- Joins a lead screw's nut to the two rods that carry a plasma torch up and down.
- Datum: the screw's axis, and the plane where the nut's flange bears from below.
- Nut: 22 mm body that rises 20 mm above the plane; two M4 threads in its flange, 15.5 mm each side of the axis.
- Rods: 12 mm, 35 mm each side of the axis, with M6 threads in their upper ends. They must stand parallel to the screw.
- A fixed plate stands 23 mm behind the axis.
- Limit switches: one plunger 60.7 mm to the right, pressed from above at the bottom of the stroke; one 60.7 mm to the left, pressed from below at the top. Both are 17.9 mm behind the axis and 3 mm across.
- Free space in front: 40 mm.
- Load 650 N at most; stroke 100 mm.
- 120 a year.

If the nut's bore and the rods' seats are out of line, the slide binds. They are therefore machined in one set-up in a solid block of 6061, 128 × 38 × 16 mm.

The width comes from the switches: the ends reach 64 mm, which covers each plunger with 1.8 mm to spare. The back stays 2 mm clear of the fixed plate.

The nut passes through a 22.1 mm bore and is held by two screws from above. Each rod stands in a seat 12.1 mm wide and 3 mm deep, which places it, and an M6 screw through the block draws it up.

The weakest section is across the nut's bore, where 15.9 mm of width is left. With 325 N at each rod the moment is 325 × 35 = 11.4 N m, and the stress 17 MPa. The 16 mm height is ample.

CAD program (OpenSCAD, mm):

```openscad
// Cross head.

$fn = 96;

CARRIAGE_FRONT = 427;
LIFTER_T = 12;
LIFTER_FACE = CARRIAGE_FRONT - LIFTER_T;
SCREW_Y = 392;
BLOCK_BACK = LIFTER_FACE - SCREW_Y;
ROD_X = 35;
ROD_D = 12;
ROD_SEAT = 3;
RODS = [[-ROD_X, 0], [ROD_X, 0]];
NUT_D = 22;
NUT_SCREW_X = 15.5;
HEAD = [128, 38, 16];
LEAD_IN = 0.5;
SLIP = 0.1;
CLEAR_M4 = 4.5;
CLEAR_M6 = 6.6;
BOTH = [-1, 1];
eps = 0.01;

// Round holes that enter at the spots and run upwards.
module drill(spots, d, depth) {
    for (spot = spots)
        translate([spot.x, spot.y, -eps])
            cylinder(d = d, h = depth + eps);
}

module lead_in(spots, d) {
    for (spot = spots)
        translate([spot.x, spot.y, -eps])
            cylinder(r1 = d / 2 + LEAD_IN + eps, r2 = d / 2, h = LEAD_IN + eps);
}

// Bores with a chamfer at the mouth.
module seat(spots, d, depth) {
    drill(spots, d, depth);
    lead_in(spots, d);
}

// The blank of a block on the lead screw's axis.
module lifter_block(size, back = BLOCK_BACK) {
    translate([-size.x / 2, back - size.y, 0])
        cube(size);
}

difference() {
    lifter_block(HEAD, BLOCK_BACK - 2);
    seat([[0, 0]], NUT_D + SLIP, HEAD.z + eps);
    drill(RODS, CLEAR_M6, HEAD.z + eps);
    seat(RODS, ROD_D + SLIP, ROD_SEAT);
    drill([for (s = BOTH) [s * NUT_SCREW_X, 0]], CLEAR_M4, HEAD.z + eps);
}
```
